A sorting cell has an open bay for reject boxes right beside its 400 V cabinet. A wall has to part the two.
- Opening: 830 mm deep, 370 mm high. Datum: its lower front corner.
- Four welded tabs with M5 threads stand at (15, 15), (815, 15), (15, 355) and (815, 355). They may be 0.5 mm off.
- Two 4 mm cables pass at (110, 330), in a split grommet for a 25 mm hole.
- No finger (12.5 mm) may get past it into the cabinet.
- It must be earthed by a wire on the cabinet side, with an M5 ring terminal at (160, 70).
- Boxes are stopped by a kerb, so it takes only light knocks; hands brush it when boxes are changed.
- Dry indoor air. Five a year.

With hardly any load, a flat sheet will do. Steel DC01, 1.5 mm thick, is laser-cut to 820 x 360 mm. That leaves 5 mm all round, which takes up the frame's error and is well under the 12.5 mm of a finger.

Steel also lets an earth stud be welded to the cabinet side without another hole through the wall. The stud goes on before the powder coat and is masked.

The four fixing holes are 6.6 mm for M5, so tabs 0.5 mm out of place still meet their screws. One 25 mm hole at (110, 330) takes the cable grommet.

Hands come near the rim, so its edges are broken by 0.3 mm before coating, and the corners have a 3 mm radius.

The part in FreeCAD (millimetres):

```python
"""Bay partition. The origin is the middle of the face toward the bay; x runs to the front, y up and z into the bay.
The opening's lower front corner lies at (415, -185)."""

import FreeCAD as App
import Part
from FreeCAD import Vector

CLEAR = {6: 6.6}  # ISO 273 clearance holes
DEPTH = 910
TUBE = 40
UNDERSIDE = 150
FLOOR = UNDERSIDE + TUBE
BEARER_TOP = 600
TAB = 30
THIN, GAP = 1.5, 5
RIM_BREAK = 0.3  # x 45 degrees, on the cut edges of sheets that a hand meets
BAY_GROMMET_AT = (150, 520)
WALL_GROMMET_D = 25
FAR_Y = DEPTH - TUBE


def drill(piece, places, d):
    holes = [Part.makeCylinder(d / 2, THIN + 2, Vector(x, y, -THIN - 1)) for x, y in places]
    return piece.cut(holes)


# A field of the frame between two corners, with tabs at its corners
top = BEARER_TOP - TUBE
width, height = FAR_Y - TUBE, top - FLOOR
tabs = [(x, y) for x in (-(width - TAB) / 2, (width - TAB) / 2)
        for y in (-(height - TAB) / 2, (height - TAB) / 2)]


def spot(where):
    """A point on the panel, given by its distance along the frame and its height."""
    return (TUBE + FAR_Y) / 2 - where[0], where[1] - (FLOOR + top) / 2


length, rise = width - 2 * GAP, height - 2 * GAP
piece = Part.makeBox(length, rise, THIN, Vector(-length / 2, -rise / 2, -THIN))
piece = piece.makeFillet(3, [e for e in piece.Edges if abs(e.CenterOfMass.z + THIN / 2) < 0.01])

# Takes the sharp edges off the cut outline of the sheet; the break runs on round its corners
rim = [e for e in piece.Edges if abs(e.CenterOfMass.z + THIN / 2) > THIN / 4]
piece = piece.makeChamfer(RIM_BREAK, rim)

piece = drill(piece, tabs, CLEAR[6])  # oversize on M5, for the tolerance of the welded frame
piece = drill(piece, [spot(BAY_GROMMET_AT)], WALL_GROMMET_D)

result = piece
Part.show(result)
```
